We need the floor plate of a small racing quadcopter, 500 a year. Take the craft's centre as datum, x to the rear, y to the right.

Four arm roots lie on its upper face along the diagonals. M3 screws come up from below at (±10, ±10) and (±25.85, ±10), with 5.7 mm heads. A 12 mm wide battery strap passes round the frame across x = 0; its inner faces stand at y = ±12.5, and the plate must not touch them. A radio receiver is taped on top by a strip from x = 12 to 16.4, 9 mm wide. Rubber pads, 25 mm wide, are glued below from x = ±6.5 to ±27.4.

Each arm carries 14.6 N upward at 67.2 mm from the centre in both x and y. Assume that this plate takes all the bending. It flies outdoors, in dust and grass, and every gram counts.

The plate joins the arms, so I check bending across its middle and beside its bays. Two arms give 2 × 14.6 × 67.2 = 1,960 N mm across the middle. The strap needs a waist, which I keep 19.5 mm wide with a 10 mm blend. At 2 mm thickness the stress is 1,960 / (19.5 × 4 / 6) = 151 MPa, under a third of the yield of 7075-T6.

I rout it from sheet, since a flat outline needs no tooling at this number, then tumble and anodise it. The outline is about 59 x 27 mm. It keeps about 2 mm of metal outside the 3.2 mm holes.

Two bays take out weight where bending is lower. They leave a strip of 5.4 mm on each side, and these strips decide the plate. The worst place is x = -17.8, where the front bay reaches its full width: 2 × 14.6 × (67.2 - 17.8) = 1,440 N mm, and 1,440 / (10.8 × 4 / 6) = 200 MPa. That is two fifths of the yield, about 500 MPa, so 2 mm is still enough. The rear one starts at x = 16.5, which leaves a ledge for the receiver's tape. The front one tapers toward the middle. All their corners have a radius of 2 mm or more, so a 3 mm cutter makes them.

The model, in build123d:

```python
"""Bottom plate."""

import math
from build123d import *

PLATE_T = 2
M3_HOLE = 3.2
STACK = 20  # 20 x 20 M3 board standard
POST_AF = 4.5
POST_CLEAR = 46.5
POST_Y = 10
POST_CORNERS = POST_AF / math.cos(math.radians(30))
POST_X = (POST_CLEAR + POST_CORNERS) / 2
BOTTOM_OUTLINE = [(26.6, 0, 20), (30.6, 13.6, 3.4), (8.6, 13.6, 5), (0, 7.4, 10)]
FRONT_BAY = [(-11, 2.5, 2), (-16.5, 8.2, 3), (-23.8, 8.2, 3)]
REAR_BAY = [(16.5, 8.2, 2.5), (23.8, 8.2, 3)]  # leaves a ledge for the receiver
QUARTERS = [(-1, -1), (-1, 1), (1, 1), (1, -1)]
POSTS = [(i * POST_X, j * POST_Y) for i, j in QUARTERS]
STACK_HOLES = [(i * STACK / 2, j * STACK / 2) for i, j in QUARTERS]


def both_sides(half):
    """An outline's corners on +y, followed by their mirror images."""
    return half + [(x, -y, r) for x, y, r in reversed(half) if y]


def all_round(quarter):
    return both_sides(quarter + [(-x, y, r) for x, y, r in reversed(quarter) if x])


def rounded(corners):
    """A face from corners (x, y, radius)."""
    with BuildSketch() as face:
        with BuildLine():
            FilletPolyline(*[c[:2] for c in corners], radius=[c[2] for c in corners], close=True)
        make_face()
    return face.sketch


with BuildPart() as plate:
    with BuildSketch():
        add(rounded(all_round(BOTTOM_OUTLINE)))
        add(rounded(both_sides(FRONT_BAY)), mode=Mode.SUBTRACT)
        add(rounded(both_sides(REAR_BAY)), mode=Mode.SUBTRACT)
        with Locations(STACK_HOLES + POSTS):
            Circle(M3_HOLE / 2, mode=Mode.SUBTRACT)
    extrude(amount=PLATE_T)

result = plate.part
```
